Six wires leave a die-cast case through a notch in its wall. This part closes the notch, holds the wires and, above all, keeps liquid epoxy in while it is poured and cured. Afterwards it sees oil mist, vibration and about 90 °C.

Measure from the wall's outer face, at the flat mounting face of the case and the middle of the notch. The notch is open at the mounting face, 41 mm wide there and 8 high; its sides lean in 3° and its top corners have a 0.8 mm radius. The wall is 2.68 mm thick at the mounting face. Going up, its outer face leans inward 1.5° and its inner face 3°. The wires are 3 mm across, 5.1 mm apart, 5 mm above the mounting face.

Inside, a circuit board lies 10.3 mm above the mounting face, and solder pins start 7.4 mm behind the datum. Nothing may project below the mounting face. For pouring, the case lies with that face up, and the epoxy stops 0.5 mm short of it. 50,000 a year.

Sealing against a thin liquid means squeeze on every face, so this is moulded rubber, and NBR because of the oil.

A neck fills the notch and is 0.3 mm larger at the sides and top. An outer flange and an inner lip grip the wall: the groove between them is 2.08 mm wide at the mounting face for a 2.68 mm wall, and its faces follow the wall's two slopes so that the squeeze stays even. Small chamfers lead the wall in.

The flange is 51 mm long and stands 2 mm out from the wall; the lip is 44 mm long. Both are 9.5 mm high, which covers the notch by 1.5 mm and stays 0.8 mm below the board. The back ends 4.5 mm in, clear of the pins.

Six 2.5 mm holes stretch over the 3 mm wires. They run across the mould's opening direction, so a slide carries their pins. A blind hole sits at each end of the row.

The part in FreeCAD (millimetres):

```python
"""Grommet."""

import FreeCAD as App
import Part
from FreeCAD import Vector
from math import cos, radians, sin, tan

HEIGHT = 24
DRAFT = 1.5
CORE_DRAFT = 3
ROOT_R = 0.8
FINS = 10
FIN_PITCH = 7.4
FIN_TIP = 1.5
FLARE = 2 * HEIGHT * tan(radians(DRAFT))
WIDTH = (FINS - 1) * FIN_PITCH + FIN_TIP + FLARE
POCKET_W = 64
NOTCH_L, NOTCH_Z = 41, 8
WIRES = ["GND", "AC1", "KEY", "AC2", "BAT", "LAMP"]
WIRE_PITCH = 5.1
WIRE_Z = 5
WIRE_X = [(i - 2.5) * WIRE_PITCH for i in range(len(WIRES))]
FLANGE_L, FLANGE_Z, FLANGE_T = 51, 9.5, 2
LIP_L, GROMMET_BACK, SQUEEZE, LEAD_IN, WAY_D, SPARE_DEPTH = 44, 4.5, 0.3, 0.6, 2.5, 1.5


def notch_outline(grow=0):
    """Face in the XZ plane, with its two top corners rounded."""
    half, top, r = NOTCH_L / 2 + grow, NOTCH_Z + grow, ROOT_R + grow
    turn = radians(90 - CORE_DRAFT)
    cx = half - top * tan(radians(CORE_DRAFT)) - r * tan(turn / 2)
    cz = top - r

    def corner(side):
        return [Vector(side * (cx + r * sin(a)), 0, cz + r * cos(a)) for a in (turn, turn / 2, 0)]

    right, left = corner(1), corner(-1)
    foot_right, foot_left = Vector(half, 0, 0), Vector(-half, 0, 0)
    edges = [
        Part.LineSegment(foot_left, foot_right).toShape(),
        Part.LineSegment(foot_right, right[0]).toShape(),
        Part.Arc(*right).toShape(),
        Part.LineSegment(right[2], left[2]).toShape(),
        Part.Arc(*reversed(left)).toShape(),
        Part.LineSegment(left[0], foot_left).toShape(),
    ]
    return Part.Face(Part.Wire(edges))


def wire_ways():
    """Six ways through the grommet, and a blind spare one at each end."""
    along = Vector(0, 1, 0)
    ways = [Part.makeCylinder(WAY_D / 2, FLANGE_T + GROMMET_BACK, Vector(x, -FLANGE_T, WIRE_Z), along)
            for x in WIRE_X]
    for x in (WIRE_X[0] - WIRE_PITCH, WIRE_X[-1] + WIRE_PITCH):
        ways.append(Part.makeCylinder(WAY_D / 2, SPARE_DEPTH, Vector(x, -FLANGE_T, WIRE_Z), along))
    return Part.makeCompound(ways)


def bar(profile, length, lead_in_y):
    """Extrude (y, z) points along x, centred, and chamfer the top edge at lead_in_y."""
    points = [Vector(-length / 2, y, z) for y, z in profile]
    solid = Part.Face(Part.makePolygon(points + points[:1])).extrude(Vector(length, 0, 0))
    middle = Vector(0, lead_in_y, FLANGE_Z)
    return solid.makeChamfer(LEAD_IN, [e for e in solid.Edges if e.CenterOfMass.isEqual(middle, 1e-4)])


def make_grommet():
    """y = 0 is the outside of the housing's wall at the mounting face; flange and lip squeeze that wall."""
    lip = (WIDTH - POCKET_W) / 2 - SQUEEZE
    outer_lean, inner_lean = (FLANGE_Z * tan(radians(a)) for a in (DRAFT, CORE_DRAFT))
    flange = bar([(-FLANGE_T, 0), (SQUEEZE, 0), (SQUEEZE + outer_lean, FLANGE_Z), (-FLANGE_T, FLANGE_Z)],
                 FLANGE_L, SQUEEZE + outer_lean)
    back = bar([(lip, 0), (GROMMET_BACK, 0), (GROMMET_BACK, FLANGE_Z), (lip + inner_lean, FLANGE_Z)],
               LIP_L, lip + inner_lean)
    neck = notch_outline(SQUEEZE).extrude(Vector(0, GROMMET_BACK, 0))
    grommet = flange.multiFuse([back, neck]).removeSplitter()
    return grommet.cut(wire_ways())


result = make_grommet()
Part.show(result)
```
